The head of a magnifier lamp rolls about this shaft, which also brings its 3 mm cord inside. Datum is the tilt bolt, a 4 mm bolt that crosses at right angles 6.2 mm from the shaft's axis. A split bearing with a 12 mm bore holds the shaft from 13 mm on the arm side to 14.5 mm on the head side, and the bolt must keep the shaft from pulling out of it. On the head side, at 18 mm, a stop has to stand out to a radius of 9 mm, where it meets shoulders on the bearing. The head's plastic shells grip with ribs at 33.5 and 55.5 mm that have hexagonal openings, 14 mm across flats. A third rib at 44.5 mm is 2 mm thick with a 12.4 mm round opening, and is there to locate the shaft endways. Forcing the head bends the shaft with up to 7 N m. Output is 20,000 a year.

The hexagonal openings suggest the stock: 14 mm hexagon bar, whose flats then need no milling. I turn it in free-cutting steel 11SMnPb30 and zinc plate it.

The hexagon stays from 32 to 57 mm and takes the roll torque into the ribs. A 2.4 mm wide groove at 44.5 mm, turned down to 12 mm, lets the third rib in and fixes the shaft endways. The rest is turned to 12 mm for the bearing.

At the datum a groove 4.4 mm wide goes down to 8 mm diameter. The tilt bolt lies in it with 0.2 mm to spare and overlaps the full shaft by 1.8 mm, so the head cannot come out, yet rolls freely. A 4 mm bore passes the cord. Its mouth on the arm side is countersunk to 5 mm diameter, because a sharp edge would chafe the cord, which bends and twists there as the head tilts and rolls. The groove is the weakest section: 7,000 / 47 mm³ = 149 MPa even if it took the whole moment, which this steel carries. An M3 hole at 18 mm takes a screw whose head is the stop.

The part in CadQuery (millimetres):

```python
"""Spindle. From hexagon bar, along z from the tilt bolt, the head toward -z; hollow for the cord."""

import math

import cadquery as cq

SPINDLE_D, SPINDLE_BORE, SPINDLE_AF, SPINDLE_GROOVE, SPINDLE_ENDS, HEX_END, LUG_X = 12, 4, 14, (8, 4.4), (-57, 13), -32, -18
NECK_X = 213
CRADLE_KEY = 168.5
KEY_GROOVE = CRADLE_KEY - NECK_X, 2.4  # its place on the spindle, its width
BORE_MOUTH = 5  # the countersink on the arm side, where the cord bends and twists


def tube(bore, outside, long, z):
    return cq.Workplane("XY", origin=(0, 0, z)).circle(outside / 2).circle(bore / 2).extrude(long)


(front, back), r = SPINDLE_ENDS, SPINDLE_D / 2
spindle = (
    cq.Workplane("XY", origin=(0, 0, front))
    .polygon(6, SPINDLE_AF / math.cos(math.radians(30)))
    .extrude(HEX_END - front)
    .faces(">Z")
    .workplane()
    .circle(r)
    .extrude(back - HEX_END)
    .faces(">Z")
    .chamfer(0.5)
)
for d, wide, z in ((*SPINDLE_GROOVE, 0), (SPINDLE_D, KEY_GROOVE[1], KEY_GROOVE[0])):
    spindle = spindle.cut(tube(d, 20, wide, z - wide / 2))
spindle = spindle.faces(">Z").workplane().cskHole(SPINDLE_BORE, BORE_MOUTH, 90)

# M3, for the screw that stops the roll
screw_hole = cq.Workplane("XZ", origin=(0, -r, LUG_X)).circle(1.5).extrude(-(r - 1))

result = spindle.cut(screw_hole)
```
